- Body of a robot joint; it also carries the next link at its side. Datum: joint axis z crosses link axis x.
- Gear unit, 110 mm across, seats at z −26.5 with twelve M4 on a 102 circle. The output turns below z −62.5, where its PTFE ring rubs on the housing's mouth; its collar, 110 across, also turns inside the mouth, up to z −60.
- Behind it on z: bearing shield, 85 across, to z −23; glued stator, 76 across, to z 5; sliding bearing 42 × 7, back at z 16, with a 1.5 mm spring washer behind.
- Link: spigot 104.9 across, entering 12 mm from x 74.5; ten radial M4 and a 3 mm pin, 6 mm in, the pin on the −z side. A rubber band, 12 mm wide on a seat 113 across, covers them.
- Circuit board: four M3 spacers on a 98 circle, at 45° and every 90° from there, feet at z 16.
- Solenoid plate: two M3 with 5 mm dowel sleeves at (±10.5, 43, 26).
- A 77 mm star spins at z 22, beside the link's loose wires.
- Cap: meets a plane at z 36, sloped 22°, highest over the link.
- Indoors, dust and splashes; 150 Nm from the motor, up to 266 Nm when the brake catches and slips; 12,000 a year.

Twelve thousand a year of a thin T-shaped shell with many inner features calls for die-casting, here in A380. Three cores form the room: from the mouth, the cap side and the port. The port's core ends on the gear's cup. Their walls have 1 to 1.3° of draft.

The seats must share one axis, so they are cast with stock to machine and step down from the mouth: 110.02, 85, 76.05 and 42.01 mm. One chucking bores them all. The gear's screws go through a 6 mm ledge, one and a half diameters of thread; at the brake's 266 Nm each takes 266 / 0.051 / 12 = 435 N.

The shell is 2.2 mm thick at its highest rim and thickens downward with the draft. Ribs between the 3 mm motor barrel and the shell carry the spacers and two pillars for the solenoid plate. A curved guard wall, 104° long, stands about 1.4 mm outside the spinning star and keeps the wires off it.

CAD program (build123d, mm):

```python
"""Large housing."""

from functools import cache
from math import cos, pi, radians, sin, tan
from types import SimpleNamespace as Sizes
from build123d import *

UPPER_OFFSET = 138
SEAM_L = Sizes(r=57.6, seat=56.5, band=58, width=12, spigot=52.5, rim=45.5, screws=10, m=4, length=10, screw_at=6)
SEAM_S = Sizes(r=38, seat=37, band=38.2, width=8, spigot=34, rim=28, screws=8, m=3, length=8, screw_at=4)
SOCKET_RELIEF = 0.5
HEAD_SINK = 0.15
NOTCH_WIDTH = 3.06
NOTCH_PAST = 1.8
PIN_TIGHT = 0.02
CLEARANCE = {3: 3.4, 4: 4.5, 6: 6.6, 8: 9}
PITCH = {2: 0.4, 3: 0.5, 4: 0.7, 5: 0.8, 6: 1, 8: 1.25}
COUNTERSINK, DRILL_POINT = 2.24, 0.3
JST_PINS, XT30_PINS = (1, 2), (2, 1)  # a plug's + and - pins; the XT30's are those that its housing marks
LARGE = Sizes(
    name="Large", seam=SEAM_L, r=58, mouth=-62.5, face=-63.5, rim=36, crown=67, crown_edge=9, pad=(30, 24),
    posts=(45, 135, 225, 315), post_r=49,
    # gear unit, with the pilots and bolt circles of the hat type SHF-25
    gear_size=25, gear_r=55, gear_seat=-26.5, brim=3, brim_bore=40, race=45.5, spline_face=-60, spline_width=10, spline_r=42.5, pitch_r=31.5, pilot=34,
    m=4, gear_screws=12, gear_turn=0, gear_circle=51, gear_screw=30, flange_screws=16, flange_circle=38.5, flange_screw=25, ledge=6, web=6, collar=55, cord=1,
    # motor, shaft and bearings
    amps=11, stator_r=38, stack=(-17, 5), coil=5, slots=18, poles=16, rotor_r=23.5, rotor_seat=16.5, rotor_stop=17.3, shield_r=42.5, shield_hub=23.5, deck=16,
    bore=10, nose=12.5, nose_lead=1, cam_seat=14, journal=15, shoulder=16.5, bearing=(21, 7), seal=(18.5, 4), nose_seal=16,
    # retaining rings (groove's radius, thickness, width) and a circlip's lug; the wave washer's waves and newtons
    clip=(14.3, 1.5, 3.5), lug=5, shaft_ring=(14.6, 1.5, 2.3), bore_ring=(21.6, 1.5, 2.3), preload=(5, 32),
    # cable tube, and the bearing (6703) that steadies it in the shaft's end
    tube_r=9, tube_bore=7, tube_seat=8.25, steady=(8.5, 11.5, 4), tube_metal="aluminium 6063-T6",
    # brake: a star's arm is (root, tip, fillet), a disc spring (outside, bore, thickness, free height)
    brake_angle=90, pin_at=37, pin_d=4, solenoid=(8, 22), star_above=6, star_hub=20, arms=3, arm=(9.5, 2.2, 12), washer_r=19.5, disc=(46.5, 30.5, 0.75, 1.85), disc_newtons=360,
    # encoders, board and wires
    pole_pairs=64, ring_r=27.5, key_angle=144, lead_angle=270, board_r=53.5, plate_r=24, eye_at=49, grip=3.4, supply_pins=XT30_PINS,
    sockets={"J1": (34, 203), "J2": (35, 23), "J3": (36, 160), "J4": (37, -13), "J5": (33.5, 270), "J6": (40, 115), "J7": (36, 180)},
)
SMALL = Sizes(
    name="Small", seam=SEAM_S, r=38.5, mouth=-47.7, face=-48.7, rim=25, crown=57, crown_edge=8, pad=(20, 16),
    posts=(60, 180, 300), post_r=30.5,
    # gear unit, with the pilots and bolt circles of the hat type SHF-14
    gear_size=14, gear_r=35, gear_seat=-22.5, brim=2.5, brim_bore=25.5, race=26.5, spline_face=-46, spline_width=7, spline_r=25, pitch_r=17.8, pilot=19,
    m=3, gear_screws=8, gear_turn=37.5, gear_circle=32, gear_screw=22, flange_screws=8, flange_circle=22, flange_screw=16, ledge=6, web=5, collar=35.5, cord=0.8,
    # motor, shaft and bearings
    amps=3, stator_r=25, stack=(-14, -1), coil=4, slots=12, poles=14, rotor_r=15, rotor_seat=9.75, rotor_stop=10.8, shield_r=28, shield_hub=15.8, deck=7.5,
    bore=5.5, nose=7.5, nose_lead=0.6, cam_seat=8, journal=8.5, shoulder=9.75, bearing=(13, 5), seal=(11.5, 3), nose_seal=10.5,
    # retaining rings and wave washer
    clip=(8.1, 1, 2.3), lug=3.8, shaft_ring=(8.2, 1, 1.75), bore_ring=(13.4, 1, 1.75), preload=(3, 20),
    # cable tube, of steel because its thin end bears a set screw, and its bearing (MR128)
    tube_r=5, tube_bore=3, tube_seat=4.25, steady=(4, 6, 3.5), tube_metal="steel C45",
    # brake
    brake_angle=120, pin_at=22, pin_d=3, solenoid=(6.5, 20), star_above=6.8, star_hub=12.5, arms=4, arm=(7, 2.2, 7), washer_r=12, disc=(27.7, 17.3, 0.45, 1.1), disc_newtons=120,
    # encoders, board and wires
    pole_pairs=32, ring_r=14.5, key_angle=220, lead_angle=248, board_r=34.6, plate_r=14, eye_at=29.7, grip=2.3, supply_pins=JST_PINS,
    sockets={"J1": (25, 200), "J2": (24, -30), "J3": (25, 83), "J4": (24, 30), "J5": (20.5, 248), "J6": (25, 157)},
)
RIM_SLOPE = 22
BLEND = 4.4
HOUSING_WALL, BARREL_WALL, CORE_DRAFT, STOCK, LUG_WIDTH, LUG_DRAFT, LEAD_WINDOW = 2.2, 3, 1.3, 0.5, 5.8, 1, 9
LONG_POST = 18
SHORT_POST = 10
POST_DEPTH = 7
BOARD_THICK = 1.6
WIRE_PLATE_THICK = 1
STAR_THICK = 1.2
STAR_PAST = 1.5
WASHER_THICK = 0.8
DISC_RISE = 0.2
GROOVE_PLAY = 0.1
BRACKET_HOLE = (6, 10.5)
PILLAR_D = 8
SLEEVE_D = 5
SLEEVE_SEAT = 3
GUARD_GAP, GUARD_WALL, GUARD_ANGLE, GUARD_UNDER = 1.5, 2, 52, 3.5
SEAT_PLAY, SEAT_LEAD, SEAT_WALL, SEAT_LIP = 0.005, 0.8, 2.5, 1.5  # bearing seats are H6; the rear one's lead-in is wider than the motor's air gap
GLUE_GAP = 0.025
PRELOAD_ROOM = 1.5
SHIELD_RIM = 3.5
POLE_WIDTH = 1.28
TRACK_STEP = 3.6
RING_GAP = 1.3
HUB_WIDTH = 4.5
for _j in (LARGE, SMALL):
    _j.ledge_top = _j.gear_seat + _j.ledge
    _j.spline_back = _j.spline_face + _j.spline_width
    _j.gear_front = _j.spline_back + 0.5
    _j.hub_top = _j.spline_face + _j.seal[1]
    _j.cam_back = _j.spline_back + 3
    _j.front_bearing = _j.gear_seat - _j.bearing[1]
    _j.shaft_ring_at = _j.front_bearing - _j.shaft_ring[1]
    _j.rear_wall = _j.deck + 2.5 - _j.bearing[1]
    _j.rear_hub = _j.deck + 3
    _j.rear_floor = _j.rear_hub - SEAT_LIP
    _j.rear_bearing = _j.rear_floor - PRELOAD_ROOM - _j.bearing[1]
    _j.rear_mouth = _j.rear_bearing - SEAT_LEAD
    _j.pilot_top = _j.spline_face + 1.2
    _j.seal_at = _j.shaft_ring_at - 1 - _j.seal[1]
    _j.star = _j.deck + _j.star_above
    _j.star_r = _j.pin_at + STAR_PAST
    _j.springs = _j.star + STAR_THICK + WASHER_THICK + _j.disc[2] + DISC_RISE
    _j.clips = (_j.star - WASHER_THICK - _j.clip[1], _j.springs + _j.disc[2] + DISC_RISE)
    _j.grooves = (_j.clips[0], _j.clips[1] - GROOVE_PLAY)
    _j.bracket = _j.deck + 10
    _j.board = _j.deck + LONG_POST
    _j.plate = _j.board + BOARD_THICK + SHORT_POST
    _j.cap_seat = _j.plate + WIRE_PLATE_THICK + SHORT_POST
    _j.shaft_end = _j.board - RING_GAP
    _j.steady_at = _j.shaft_end - _j.steady[2]
    _j.reader_at = _j.pole_pairs * POLE_WIDTH / pi - TRACK_STEP / 2
    _j.tube = (_j.spline_face - _j.web, _j.board + BOARD_THICK + RING_GAP + HUB_WIDTH)
LARGE_PORT = UPPER_OFFSET + LARGE.face
UP = (Align.CENTER, Align.CENTER, Align.MIN)
ALONG_X = Rot(0, 90, 0)


def slope(angle):
    return tan(radians(angle))


def polar(r, angle, z=0):
    return (r * cos(radians(angle)), r * sin(radians(angle)), z)


def circle_of(count, r, z=0, start=0):
    return [polar(r, start + 360 * k / count, z) for k in range(count)]


def chamfered(corners):
    """The points of an outline whose corners are (r, z) or (r, z, chamfer)."""
    points = []
    for k, corner in enumerate(corners):
        here = Vector(corner[:2])
        if len(corner) == 2:
            points.append(corner)
            continue
        for other in (corners[k - 1], corners[(k + 1) % len(corners)]):
            spot = here + (Vector(other[:2]) - here).normalized() * corner[2]
            points.append((spot.X, spot.Y))
    return points


def turned(corners):
    """A solid of revolution about z."""
    with BuildPart() as piece:
        with BuildSketch(Plane.XZ):
            Polygon(*chamfered(corners), align=None)
        revolve(axis=Axis.Z)
    return piece.part


def ring(bore, r, height, z=0):
    return turned([(bore, z), (r, z), (r, z + height), (bore, z + height)])


def drilled(d, depth):
    """A blind hole below z = 0, with the drill's point."""
    return turned([(0, 0), (d / 2, 0), (d / 2, -depth), (0, -depth - DRILL_POINT * d)])


def radial(r, angle, z):
    """A place on a round face, its z pointing outward."""
    return Rot(0, 0, angle) * Pos(r, 0, z) * ALONG_X


def seam_screws(s, r):
    """In a seam's frame the socket ends at z = 0 and lies below it."""
    return [radial(r, (k + 0.5) * 360 / s.screws, -s.screw_at) for k in range(s.screws)]


def cut_socket(s, at):
    """Band seat, bore with its lead-in, key notch and countersunk holes of a seam's socket."""
    deep = s.width + SOCKET_RELIEF
    add(at * ring(s.seat, s.r + 1, s.width + 1, -s.width), mode=Mode.SUBTRACT)
    add(at * turned([(0, -deep), (s.spigot, -deep), (s.spigot, -0.4), (s.spigot + 0.4, 0), (s.r, 0), (s.r, 2), (0, 2)]), mode=Mode.SUBTRACT)
    cut_socket_holes(s, at)


def cut_socket_holes(s, at):
    with Locations(at * Pos(s.spigot + 2, 0, 0)):
        Box(8, NOTCH_WIDTH, 2 * (s.screw_at + NOTCH_PAST), mode=Mode.SUBTRACT)
    with Locations([at * spot for spot in seam_screws(s, s.seat + 0.1)]):
        CounterSinkHole(CLEARANCE[s.m] / 2, COUNTERSINK * s.m / 2 + HEAD_SINK + 0.1, s.seat - s.spigot + 1, 90)


def rim_plane(j, above=0):
    return Plane(Pos(0, 0, j.rim) * Rot(0, -RIM_SLOPE, 0)).offset(above)


def port_frame(port):
    return Pos(port, 0, 0) * ALONG_X


def room_r(j, z):
    """The radius of the cored room under the cap."""
    return j.r - HOUSING_WALL - (j.rim + j.r * slope(RIM_SLOPE) - z) * slope(CORE_DRAFT)


def bracket_frame(j):
    return Rot(0, 0, j.brake_angle) * Pos(j.pin_at, 0, j.bracket)


def bracket_posts(j, z):
    spots = [(bracket_frame(j) * Pos(BRACKET_HOLE[0], side * BRACKET_HOLE[1], 0)).position for side in (-1, 1)]
    return [(p.X, p.Y, z) for p in spots]


def board_posts(j, z):
    return [polar(j.post_r, angle, z) for angle in j.posts]


def gear_holes(j, z):
    return circle_of(j.gear_screws, j.gear_circle, z, j.gear_turn)


def housing_seats(j):
    """The lead-in and floor of each bore, as (r, z), from the mouth inward: running gap, gear, shield, stator, rear bearing."""
    gear, stator = j.mouth + 3, j.gear_seat + SHIELD_RIM
    bores = [(j.collar + 0.7, j.mouth, gear, 0.3), (j.gear_r + 0.01, gear, j.gear_seat, 0.3), (j.shield_r, j.gear_seat, stator, 0.3),
             (j.stator_r + GLUE_GAP, stator, j.stack[1], 0.3), (j.bearing[0] + SEAT_PLAY, j.rear_mouth, j.rear_floor, SEAT_LEAD)]
    return [[(r + lead, start), (r, start + lead), (r, floor)] for r, start, floor, lead in bores]


@cache
def housing_skin(name, port):
    j = LARGE if name == "Large" else SMALL
    with BuildPart() as skin:
        with Locations((0, 0, j.mouth - STOCK)):
            Cylinder(j.r, j.crown - j.mouth + 10, align=UP, rotation=(0, 0, 180))
        with Locations(Plane.YZ):
            Cylinder(j.seam.r, port + STOCK, align=UP, rotation=(0, 0, 90))
        fillet(skin.edges().filter_by(GeomType.BSPLINE), BLEND)
        split(bisect_by=rim_plane(j), keep=Keep.BOTTOM)
    return skin.part


def gear_core(j, past=1):
    """The cored hollow on the gear's side, with stock on its seats. It leaves a collar under the rear wall, so the bearing sits with its whole width."""
    def wall(r, start, top):
        return [(r, start), (r - (top - start) * slope(1), top)]

    _, gear, _, stator, bearing = (seat[-1][0] for seat in housing_seats(j))
    start, ledge, stack, floor = j.mouth - STOCK - past, j.gear_seat - STOCK, j.stack[1] - STOCK, j.rear_floor - STOCK
    return turned([(0, start), *wall(gear - 0.3 + past * slope(1), start, ledge), *wall(stator - 0.3, ledge, stack), *wall(stator - 1.2, stack, j.rear_wall),
                   (bearing + SEAT_WALL + 0.4, j.rear_wall), (bearing + SEAT_WALL, j.rear_mouth),
                   *wall(bearing - STOCK, j.rear_mouth, floor), *wall(bearing - 1.6, floor, j.rear_hub), (0, j.rear_hub)])


def cap_core(j):
    return turned([(0, j.ledge_top), (room_r(j, j.ledge_top), j.ledge_top), (room_r(j, j.crown), j.crown), (0, j.crown)])


def port_core(j, port, past=1):
    """The cored hollow of the side port, which ends on the gear's cup."""
    r, end, cup = j.seam.spigot - 0.3, port + STOCK, j.r - 0.3
    with BuildPart() as core:
        with Locations(Plane.YZ):
            Cone(r - end * slope(CORE_DRAFT), r + past * slope(CORE_DRAFT), end + past, align=UP, rotation=(0, 0, 90))
        add(Rot(0, 0, 180) * turned([(0, j.mouth), (cup, j.mouth), (cup, j.ledge_top - 3), (room_r(j, j.ledge_top), j.ledge_top),
                                     (room_r(j, j.crown), j.crown), (0, j.crown)]), mode=Mode.SUBTRACT)
    return core.part


def motor_barrel(j):
    """The stator's barrel with its rear wall and bearing hub, the ribs that carry the posts, the brake's pillars, and the guard that keeps the port's wires off all that spins."""
    r, hub, height = j.stator_r + BARREL_WALL, j.bearing[0] + BARREL_WALL, j.deck - j.ledge_top
    with BuildPart() as barrel:
        add(turned([(0, j.ledge_top), (r + height * slope(CORE_DRAFT), j.ledge_top), (r, j.deck), (hub + 0.4, j.deck), (hub, j.rear_hub), (0, j.rear_hub)]))
        with BuildSketch(Plane.XY.offset(j.ledge_top)):
            for x, y, _ in board_posts(j, 0) + bracket_posts(j, 0):
                with Locations(Rot(0, 0, Vector(1, 0).get_signed_angle(Vector(x, y), Vector(0, 0, 1))) * Pos((j.stator_r + j.r) / 2, 0)):
                    Rectangle(j.r - j.stator_r - 2, LUG_WIDTH + 2 * height * slope(LUG_DRAFT))
        extrude(amount=height, taper=LUG_DRAFT)
        with BuildSketch(Plane.XY.offset(j.bracket)):
            with Locations(bracket_posts(j, 0)):
                Circle(PILLAR_D / 2)
        extrude(amount=j.ledge_top - j.bracket, taper=-LUG_DRAFT)
        guard = j.board - GUARD_UNDER - j.ledge_top
        with BuildSketch(Plane.XY.offset(j.ledge_top)):
            with BuildLine(mode=Mode.PRIVATE):
                arc = CenterArc((0, 0), j.star_r + GUARD_GAP + GUARD_WALL / 2, -GUARD_ANGLE, 2 * GUARD_ANGLE)
            SlotArc(arc, GUARD_WALL + 2 * guard * slope(LUG_DRAFT))
        extrude(amount=guard, taper=LUG_DRAFT)
        with BuildSketch(Plane.XY.offset(j.stack[1] + 0.5)):
            with Locations(Rot(0, 0, j.lead_angle) * Pos(j.stator_r, 0)):
                RectangleRounded(10, LEAD_WINDOW, 1.5)
        extrude(amount=j.deck - j.stack[1], taper=-3, mode=Mode.SUBTRACT)
    return barrel.part


def housing_casting(j, port):
    with BuildPart() as casting:
        add(housing_skin(j.name, port))
        add(Rot(0, 0, 180) * cap_core(j), mode=Mode.SUBTRACT)
        add(motor_barrel(j))
        add(port_core(j, port), mode=Mode.SUBTRACT)
        add(gear_core(j), mode=Mode.SUBTRACT)
    return casting.part


j = LARGE
port = LARGE_PORT

*seats, bearing = housing_seats(j)
with BuildPart() as piece:
    add(housing_casting(j, port))
    add(turned([(0, j.mouth - 1), (j.r + 1, j.mouth - 1), (j.r + 1, j.mouth), *sum(seats, []), (0, j.stack[1])]), mode=Mode.SUBTRACT)
    add(turned([(0, j.rear_mouth), *bearing, (0, j.rear_floor)]), mode=Mode.SUBTRACT)
    cut_socket(j.seam, port_frame(port))
    with Locations(gear_holes(j, j.gear_seat)):
        Cylinder(j.m / 2, j.ledge + 2 * PITCH[j.m], align=UP, mode=Mode.SUBTRACT)
    with Locations(board_posts(j, j.deck)):
        Hole(1.5, POST_DEPTH)
    with Locations(bracket_posts(j, j.bracket)):
        add(drilled(SLEEVE_D - PIN_TIGHT, SLEEVE_SEAT), mode=Mode.SUBTRACT)
        Hole(1.5, SLEEVE_SEAT + POST_DEPTH)

result = piece.part
```
